Between the base and the top flange of a robot joint stands a wall that holds the motor's stator and takes away its 35 W of heat. Taking the lower face as datum, it enters a 163 recess, 2 deep, and is held by six M4 screws on a 155 circle from 0 degrees and a 3 mm dowel at 30; the flange lies at 27.5, with a 143 spigot reaching 5.5 down, four M4 screws on 155 from 36 degrees and a dowel at 160. The stator is 145.9 across, its top lies at 16.84 with end windings of 140.6 diameter above it, and a 3 mm key pin, reaching 8 up, sits on its rim at 97.5 degrees; the flange brings 15 N m of torque, 2,000 N downward, 1,700 N sideways and 82 N m of tilt, and 400 are needed yearly.

Heat and mass both point to aluminium, and a round part with two bores is turned from 6061 tube. The outside is 162.9, which leaves 8.45 round the stator for the M4 threads.

The upper bore of 143 does two jobs. It centres the flange, and its step to 146 makes a shoulder 1.5 wide that sets the stator's height. An undercut 1.5 wide and 0.25 deep clears the corner, so the stack lies on the shoulder and not on a radius.

Tilt puts 82 / 0.155 = 530 N on the worst flange screw, which has 7 of thread engaged. The blind holes are 9.4 deep from above and 10.1 from below, so they can't meet in a wall 27.5 high. A half-round keyway, 8.5 long, takes the stator's pin from below.

The model, in OpenSCAD:

```openscad
// Large wall. The stator's seat; its foot is bedded in anaerobic sealant, which fills the pilot's play. Origin: the middle of its lower face.

$fn = 96;
eps = 0.01;

// M4
m = 4;
pitch = 0.7;
head_h = 4;

// rear hub
hub_h = 29;
// rear housing
band_h = 18.5;
// wall and flange
wall_d = 163;
wall_h = 25.5;
rear_bolts = [155, 6, 0];  // a bolt circle: diameter, screws, first angle
rear_bolt_l = 20;
flange_h = 9;
flange_bolts = [155, 4, 36];
flange_bolt_l = 12;
// stator
stator_d = 146;
wire_od = 0.79;  // over the enamel
layers = 4;

EDGE = 0.3;  // broken edge
LEAD = 0.5;  // lead-in
PILOT = 0.1;
WALL_SINK = 2;  // the wall's foot in the rear housing
SHOULDER = 1.5;
LABYRINTH_H = 1;
BEARING_W = 8;
CLAMP_T = BEARING_W / 2;
RELIEF_W = 1.5;  // undercut at a shoulder
RELIEF_DEPTH = 0.25;
DOWEL_D = 3;
DOWEL_IN = 5;
DOWEL_HOLE = 3.1;
SHORT_DOWEL = 8;
REAR_DOWEL_ANGLE = 30;
FLANGE_DOWEL_ANGLE = 160;
SLOTS = 24;
TOOTH_ANGLE = 360 / SLOTS;
KEY_ANGLE = 90 + TOOTH_ANGLE / 2;  // behind a tooth
CHEEK_T = 1;
FENCE_PROUD = 0.2;
WINDING_GAP = 0.8;  // over the upper insulator

// Levels (z_...) count from the hub's end.
z_wall = hub_h + band_h - WALL_SINK;
z_flange = hub_h + band_h + wall_h;
z_deck = z_flange + flange_h;
z_bearing = z_deck - LABYRINTH_H - SHOULDER - BEARING_W;
z_clamp = z_bearing - CLAMP_T;
coil_build = layers * wire_od;
end_turn_h = CHEEK_T + coil_build + FENCE_PROUD;
z_stack_top = z_clamp - WINDING_GAP - end_turn_h;
spigot_d = stator_d - 2 * SHOULDER;

// the levels on which the screws' heads bear
z_rear_seat = hub_h + head_h + 0.2;
z_flange_seat = z_flange + flange_h - head_h;

// tapped depths
rear_thread = thread_depth(rear_bolt_l - (z_wall - z_rear_seat));
flange_thread = thread_depth(flange_bolt_l - (z_flange_seat - z_flange));

DOWEL_DEPTH = DOWEL_IN + 0.5;
KEYWAY_L = SHORT_DOWEL + 0.5;

top = z_flange - z_wall;
shoulder = z_stack_top - z_wall;

// A blind thread runs on past the screw's tip.
function thread_depth(engaged) = round((engaged + 1.7 * pitch) * 10) / 10;

// And its core hole runs on past the tap.
function drill_depth(thread) = round((thread + 1.7 * pitch) * 10) / 10;

module polar(diameter, angle) {
    rotate([0, 0, angle]) translate([diameter / 2, 0, 0]) children();
}

module spots(bolts) {
    for (k = [0 : bolts[1] - 1])
        polar(bolts[0], bolts[2] + k * 360 / bolts[1]) children();
}

module from_above(z) {
    translate([0, 0, z]) children();
}

module from_below() {
    mirror([0, 0, 1]) children();
}

// The room of a plain blind hole, down from its mouth.
module bored(d, depth) {
    translate([0, 0, -depth]) cylinder(d = d, h = depth + eps);
}

// The room of a blind tapped hole and its core hole.
module tapped(depth) {
    bored(m, depth);
    bored(m - pitch, drill_depth(depth));
}

module wall_profile() {
    inner = stator_d / 2;
    outer = (wall_d - PILOT) / 2;
    spigot = spigot_d / 2;
    polygon([
        [inner, LEAD], [inner + LEAD, 0],
        [outer - LEAD, 0], [outer, LEAD],
        [outer, top - EDGE], [outer - EDGE, top],
        [spigot + LEAD, top], [spigot, top - LEAD],
        [spigot, shoulder + EDGE], [spigot + EDGE, shoulder],
        // so that the stack lies on the shoulder
        [inner + RELIEF_DEPTH, shoulder],
        [inner + RELIEF_DEPTH, shoulder - RELIEF_W],
        [inner, shoulder - RELIEF_W],
    ]);
}

difference() {
    rotate_extrude($fn = 360) wall_profile();

    from_above(top) {
        spots(flange_bolts) tapped(flange_thread);
        polar(flange_bolts[0], FLANGE_DOWEL_ANGLE) bored(DOWEL_D, DOWEL_DEPTH);
    }
    from_below() {
        spots(rear_bolts) tapped(rear_thread);
        polar(rear_bolts[0], REAR_DOWEL_ANGLE) bored(DOWEL_D, DOWEL_DEPTH);
        // the stator's keyway
        polar(stator_d, KEY_ANGLE) bored(DOWEL_HOLE, KEYWAY_L);
    }
}
```
